Inside the dry barrel of an underwater gripper, a gear motor turns a drive nut. One part must hold motor and nut bearing in line and join them to the gripper's nose. Datum: the motor's front face, measuring forward in mm.
- Motor: 22 diameter, with a 12 pilot 2 high and four M2.5 threads, 4 deep, on a 17 circle. Torque 0.25 N m.
- Bearing: 12 x 24 x 6, from 13.6 to 19.6. The nut pushes it forward when the jaws grip and rearward when they open, with 390 N, 600 N at peak.
- Nose: an M26 x 1 outside thread whose end, 24.4 across, presses on the bearing's front. The thread runs to 27, and a shoulder follows at 29.
- The nut, 12 thick, is locked to the motor's shaft by an M3 set screw at 8.5, fitted with the nut in place.
- The barrel's bore is 29.5.
- 50 a year.

Motor, bearing and nose must share one axis, so I turn their three seats in one chucking, in a single 6061 cup. It is 29.2 mm across, to slide into the barrel, and 28 long, which stops 1 mm short of the nose's shoulder.

The floor is 3 mm thick. A 12.1 bore centres the motor's pilot, and four 2.9 mm holes take its screws. Ahead of it a 22 mm bore gives room for the screw heads, then steps to 24 for the bearing. That 1 mm ledge takes the rearward push. The nose screws into M26 x 1 at the mouth, shuts the bearing in and takes the forward push. A removable threadlocker keeps the motor's torque from unscrewing it.

The nose must stop on the bearing, never on the cup, so the seat is only 5.7 mm deep. The bearing can be 0.12 mm narrower than its 6, and the nose's end overlaps the seat's rim by 0.2 mm all round: with a seat 6 mm deep it could stop on the cup, and the loose bearing would let the push reach the motor's shaft. The thread's relief therefore starts at 19.3, and even the narrowest bearing stands 0.18 mm proud of the rim.

The tube's thinnest wall, 1.45 mm, is at the thread's relief. Its 126 mm² see 5 MPa at 600 N. In the floor, only 1 mm is left between the pilot's bore and each screw hole, but the floor carries no more than the motor. A 4 mm hole in the side, 8.5 from the motor, lets the M3 set screw and its key through.

CAD program (CadQuery, mm):

```python
"""Motor cup. z points forward, and the motor's front face lies at z = -43."""

import cadquery as cq

CLEAR = {2: 2.4, 2.5: 2.9, 3: 3.4, 4: 4.5, 5: 5.5, 6: 6.6, 8: 9}  # clearance holes, ISO 273 medium
RELIEF_W = 2  # thread reliefs
MOTOR_Z, BEARING_Z, BEARING_W, CUP_THREAD = -43, -29.4, 6, 26  # 6901 bearing; M26 x 1
BEARING_FRONT = BEARING_Z + BEARING_W
CUP_MOUTH, CUP_FLOOR, MOTOR_PCD, GRUB_Z = -15, MOTOR_Z + 3, 17, -34.5
CUP_OD = 29.2
SEAT_SHORT = 0.3  # the relief cuts the bearing's seat back by this, so that the nose stops on the bearing and not on the cup
RELIEF_D = CUP_THREAD + 0.3

# (diameter, z) points of the half section
CUP_OUTSIDE = [
    (CUP_OD - 2 * 0.8, MOTOR_Z),
    (CUP_OD, MOTOR_Z + 0.8),
    (CUP_OD, CUP_MOUTH - 0.3),
    (CUP_OD - 2 * 0.3, CUP_MOUTH),
]
CUP_INSIDE = [
    (12.1, MOTOR_Z),
    (12.1, CUP_FLOOR),
    (22, CUP_FLOOR),
    (22, BEARING_Z),
    (24, BEARING_Z),
    (24, BEARING_FRONT - SEAT_SHORT),
    (RELIEF_D, BEARING_FRONT - SEAT_SHORT),
    (RELIEF_D, BEARING_FRONT + RELIEF_W),
    (CUP_THREAD, BEARING_FRONT + RELIEF_W),
    (CUP_THREAD, CUP_MOUTH - 0.2),
    (CUP_THREAD + 2 * 0.2, CUP_MOUTH),
]

cup = (
    cq.Workplane("XZ")
    .polyline([(d / 2, z) for d, z in CUP_OUTSIDE + CUP_INSIDE[::-1]])
    .close()
    .revolve(360, (0, 0, 0), (0, 1, 0))
)

motor_screws = (
    cq.Workplane("XY", origin=(0, 0, MOTOR_Z))
    .polarArray(MOTOR_PCD / 2, 45, 360, 4)
    .circle(CLEAR[2.5] / 2)
    .extrude(CUP_FLOOR - MOTOR_Z)
)
cup_key_hole = cq.Workplane("YZ", origin=(CUP_OD / 2 - 5, 0, GRUB_Z)).circle(4 / 2).extrude(5 + 1)

result = cup.cut(motor_screws).cut(cup_key_hole)
```
